400,000 a year, two in each switch. A bronze strip 0.6 mm thick jumps between two pairs of fixed contacts and needs a contact at each end that works on both faces: one face closes one circuit, the other face the second circuit.

Take the strip's mid-plane as datum when it stands halfway. The fixed contacts' faces are then 1.15 mm away on each side; they are silver, 2.8 mm across at the face and 3.2 at the base. The strip has a 1.5 mm hole for this part and is 6.1 mm wide there. When one side is closed, the other must stand open by at least 0.6 mm. Each contact carries up to 10 A at 24 to 115 V, with a force of only about half a newton, in a sealed case.

With only half a newton to press it, the contact has to have low resistance without being forced, so I use fine silver. It is also soft enough to be riveted cold without splitting.

A single rivet serves both faces: a head on one side, and a second head of the same size formed on the other when it is set in the strip. That saves a second contact and keeps the two faces in line.

The faces opposite are 2.3 mm apart. The strip takes 0.6, and two heads of 0.5 bring the total to 1.6, which leaves 0.7 mm open. Thicker heads would give more silver to wear, but would eat the gap two for one, since both heads grow: 0.1 more on each would leave 0.5, under the 0.6 needed.

Each head is 2.8 across at the strip and 2.4 at its face, so it meets the fixed contact 0.2 inside its edge, which allows for a strip that sits a little off. The shank is 1.5, to fill the hole.

The part in CadQuery (millimetres):

```python
"""Moving contact, as set in the strip.

z = 0 is the strip's face under the first head, 0.3 above the strip's mid-plane.
"""

import cadquery as cq

MOVING_D = 2.8
MOVING_H = 0.5
RIVET_D = 1.5
BRIDGE_T = 0.6
head_d = MOVING_D
head_h = MOVING_H
grip = BRIDGE_T
tail_d = MOVING_D
tail_h = MOVING_H

rivet = (
    cq.Workplane("XZ")
    .polyline(
        [
            (0, head_h),
            (head_d / 2 - 0.2, head_h),
            (head_d / 2, 0),
            (RIVET_D / 2, 0),
            (RIVET_D / 2, -grip),
            (tail_d / 2, -grip),
            (tail_d / 2 - 0.2, -grip - tail_h),
            (0, -grip - tail_h),
        ]
    )
    .close()
    .revolve(360, (0, 0, 0), (0, 1, 0))
)

result = rivet
```
